Water and dust must not get under the capacitor cover on top of a motor, where there are live terminals. This seal closes the joint between cover and shell.

The shell is a cylinder of 81.5 mm radius. The cover is 0.91 mm steel with a curved brim, held 2 mm above the shell. From the cover's centre, the brim reaches 26 mm to each side and 55 mm to each end. At mid-length two ears, 22 mm long, reach 32 mm to each side. The cover's walls stand 21 mm to each side and 50 mm to each end, measured inside.

Only two screws hold it, one in each ear. Each passes through a spacer 7 mm across that stands on the shell 19.3° from the top.

Inside the walls, keep clear of a lead grommet, 17 mm across, centred 40 mm toward one end, and of a 20 × 60 mm pad centred 4 mm toward the other. Plan for 20,000 a year.

Two screws at mid-length have to close a thin brim 110 mm long. Solid rubber would push back hard enough to lift the brim's ends, so I use soft closed-cell foam, which doesn't soak up water. It is cut flat on a steel-rule die and bends to the shell by hand.

It is 3 mm thick. In the 2 mm gap it is squeezed by a third, which takes up unevenness in brim and shell.

The outline is the brim's own, ears included. The window is 36 × 98 mm, smaller than the room between the cover's walls, so the brim's inner edge lands on foam all round. The ring is 8 mm wide along the sides and 6 mm at the ends. At 98 mm long the window just clears the grommet, whose edge lies 48.5 mm from the centre.

In each ear an open notch, 7.6 mm wide, leaves 0.3 mm round the spacer, so that the spacer bears on steel and not on foam. Between notch and window 5.8 mm of foam remains.

The model, in CadQuery:

```python
"""Capacitor gasket."""

import cadquery as cq

SHELL_R = 81.5
HOOD_GASKET_T, HOOD_WINDOW = 3, (36, 98, 3)
HOOD_L = 102
BRIM_W = 26
BRIM_L = 55
EAR_W = 32
EAR_L = 11


def outline(*corners):
    """A prism through corners (x, y); the third number rounds that corner."""
    prism = cq.Workplane("XY", origin=(0, 0, -20)).polyline([c[:2] for c in corners]).close().extrude(40)
    for x, y, radius in corners:
        prism = prism.edges(cq.selectors.NearestToPointSelector((x, y, 0))).fillet(radius)
    return prism


def plate(length, width, corner):
    return [(x * length / 2, y * width / 2, corner) for x, y in ((-1, -1), (1, -1), (1, 1), (-1, 1))]


def all_round(*quarter):
    half = [(x, -y, r) for x, y, r in reversed(quarter)] + list(quarter)
    return half + [(-x, -y, r) for x, y, r in half]


EAR = [(EAR_W, EAR_L, 2), (BRIM_W, EAR_L + 4, 2), (BRIM_W, BRIM_L, 9)]
HOOD_GASKET = all_round((23.8, 3.8, 3), (EAR_W, 3.8, 2), *EAR)


def curved_sheet(prism, thickness):
    """Sheet of that outline which lies on the shell: X along the motor, Z = 0 on the shell."""
    drum = (
        cq.Workplane("YZ", origin=(-HOOD_L, 0, -SHELL_R))
        .circle(SHELL_R + thickness / 2)
        .extrude(2 * HOOD_L)
    )
    middle = drum.intersect(prism).faces(">Z").val()
    outer = cq.Workplane(obj=middle.thicken(thickness / 2))
    inner = cq.Workplane(obj=middle.thicken(-thickness / 2))
    return outer.union(inner)


gasket = curved_sheet(outline(*HOOD_GASKET).rotate((0, 0, 0), (0, 0, 1), 90), HOOD_GASKET_T)
window = curved_sheet(outline(*plate(*HOOD_WINDOW)).rotate((0, 0, 0), (0, 0, 1), 90), HOOD_GASKET_T)

result = gasket.cut(window)
```
